One 1/4-20 screw holds a round camera to a flat bracket, and on its own it would let the camera swivel. Fill the gap between them so that it can't. The same piece anchors the handle.

Datum is the bracket's rear face, at the screw's axis. The camera is an upright cylinder, 86.5 mm in diameter, with its axis 45.5 mm behind the datum. The bracket is 32 mm high and reaches 37.5 mm to the right. On the left its rear face is flat as far as x = -34.5, where its bend to the rear begins. It has a 3 mm peg hole at x = -17 and a matching slot, lying along x, at x = +17, both 3.5 mm deep.

The handle's two 10 mm legs come through the bracket at x ±27.5 and reach 8 mm behind it. An M4 x 12 screw from below must hold each one, 4 mm behind the datum. When someone leans on the handle, the legs lift against your piece with up to 520 N in all, at worst all at one leg.

100 a year, indoors.

What stops the swivel is a hollow that fits the cylinder. I mill it from 6061 flat bar, 69 x 20 x 8 mm, with a round hollow of 43.25 mm radius. It touches the camera over 43 mm of width. At the middle 2.25 mm of metal is left, enough to fill the gap under the screw.

The legs enter 10.2 mm holes that leave about 5 mm of metal above and below. The M4 screws pass through the lower wall and draw the legs down, which takes out the play.

Two 3 mm pegs, pressed in at x ±17, carry the lifting force to the bracket. With all of it at one leg, the nearer peg takes 520 x 44.5 / 34 = 680 N, or 96 MPa in shear, which a steel pin bears. The left one locates the piece in the bracket's round hole and the right one only keeps it level in the slot. The hollow still leaves over 5 mm of depth there, enough to press the pegs in.

CAD program (CadQuery, mm):

```python
"""Cradle. The origin lies on the camera's axis, level with the screw; the bracket's rear face is at y = -45.5."""

import cadquery as cq

ARM_T = 6
ARM_FRONT = 51.5
HANDLE_D = 10
HANDLE_PITCH = 55
CRADLE_W, CRADLE_H, CRADLE_T, CRADLE_PINS, LEG_HOLE = 69, 20, 8, 34, 10.2  # keeps the camera upright on its one screw, and takes the handle's legs
CRADLE_BACK = ARM_T - ARM_FRONT
LEG_SCREW = ARM_T + CRADLE_T / 2
LEG_HOLES = [(s * HANDLE_PITCH / 2, (LEG_HOLE - HANDLE_D) / 2) for s in (-1, 1)]  # the screws draw the legs down in their holes
CAMERA_D = 86.5
CLEAR = {2: 2.4, 2.5: 2.9, 3: 3.4, 4: 4.5, 5: 5.5, 6: 6.6}
PRESS = 0.02
PEG_D = 3


def row(count, pitch):
    return [(k - (count - 1) / 2) * pitch for k in range(count)]


camera = cq.Workplane("XY").circle(CAMERA_D / 2).extrude(CRADLE_H / 2, both=True)
back = cq.Workplane("XZ", origin=(0, CRADLE_BACK, 0))

cradle = (
    cq.Workplane("XY", origin=(0, CRADLE_BACK, 0))
    .box(CRADLE_W, CRADLE_T, CRADLE_H, centered=(True, False, True))
    .cut(camera)
)
for d, places in ((CLEAR[6], [(0, 0)]), (LEG_HOLE, LEG_HOLES), (PEG_D - PRESS, [(x, 0) for x in row(2, CRADLE_PINS)])):
    cradle = cradle.copyWorkplane(back).pushPoints(places).hole(d, CRADLE_T)
cradle = (
    cradle.copyWorkplane(cq.Workplane("XY", origin=(0, LEG_SCREW - ARM_FRONT, 0)))
    .pushPoints([(x, 0) for x in row(2, HANDLE_PITCH)])
    .hole(CLEAR[4], CRADLE_H / 2)
)

result = cradle
```
